This is the turning shell of an unpowered conveyor roller; cartons and totes ride directly on it.

- Outside diameter 34.925 mm, to match neighbouring rollers.
- A steel bearing cup enters each end. The cup flanges, 33.9 mm across, lie on the shell's end faces, 196 mm either side of the middle.
- Measured inward from an end face, the cup reaches 8.7 mm deep. Its body is 32.63 ±0.04 mm across. Over the first 3 mm it has a waist, narrowing to 31.63 mm at the face, where a 0.5 mm radius leads into the underside of the flange.
- The cups must neither turn nor come out, and are never replaced.
- Load: 249 N spread along the length, carried at the ball rows 191.3 mm either side of the middle.
- Mass 175 g at most.
- Dry indoor use, up to 200 rpm.
- 100,000 a year.

The mass limit picks the material. A drawn 6063-T6 tube with a 1.3 mm wall weighs 145 g at 392 mm long; the same tube in steel weighs over 420 g. Strength is ample: 249 × 383 / 8 = 11,900 N·mm gives 11 MPa.

Stock tube is sawn and both ends are faced. The drawn bore, 32.33 mm, is not accurate enough for a press fit, so each end is bored to 32.55 mm. That makes the cup 0.08 mm tight and leaves 1.19 mm of wall. The seat is 10 mm deep, so the cup's 8.7 mm never reaches the step.

Once the cups are in, the last 3 mm is swaged inward by 0.5 mm a side to follow their waist. The mouth is then smaller than the cup's body, so the cup cannot leave. The bends are blended at 6 mm radius, and the end finishes at 33.9 mm, flush with the flange.

CAD program (OpenSCAD, mm):

```openscad
// Tube. The bored seats grip the housings; the ends are then swaged into the housings' necks.

$fn = 180;

INCH = 25.4;
TUBE_D = 1.375 * INCH;
TUBE_WALL = 1.3;
TUBE_L = 392;
TUBE_BORE = TUBE_D - 2 * TUBE_WALL;
SEAT_D = 32.55;
SEAT_L = 10;
SWAGE_L = 3;
SWAGE_DEPTH = 0.5;
SWAGE_BLEND = 6;
TUBE_EDGE = 0.3;
FLANGE_BEND = 0.5;
swage = SWAGE_DEPTH;

inner = TUBE_BORE / 2;
seat = SEAT_D / 2;
outer = TUBE_D / 2;
end = TUBE_L / 2;
blend = swage > 0 ? SWAGE_BLEND : 0;

function unit(v) = v / norm(v);

// Points of the arc of radius r that rounds corner p between its neighbours a and b
function fillet(a, p, b, r, steps = 12) =
    r == 0 ? [p] :
    let (
        u = unit(a - p),
        v = unit(b - p),
        half = acos(u * v) / 2,
        centre = p + unit(u + v) * r / sin(half),
        start = p + u * r / tan(half) - centre,
        from = atan2(start.y, start.x),
        sweep = (180 - 2 * half) * sign(cross(p - a, b - p))
    )
    [for (i = [0:steps])
        let (t = from + sweep * i / steps)
        centre + r * [cos(t), sin(t)]];

path = [
    [inner, 0], [inner, end - SEAT_L], [seat, end - SEAT_L], [seat, end - SWAGE_L], [seat - swage, end],
    [outer - swage, end], [outer, end - SWAGE_L], [outer, 0]
];
radius = [0, 0, blend, FLANGE_BEND, TUBE_EDGE, blend];

upper = [
    for (i = [1:len(path) - 2])
        each fillet(path[i - 1], path[i], path[i + 1], radius[i - 1])
];
lower = [for (i = [len(upper) - 1:-1:0]) [upper[i].x, -upper[i].y]];

module tube() {
    rotate_extrude()
        polygon(concat(upper, lower));
}

tube();
```
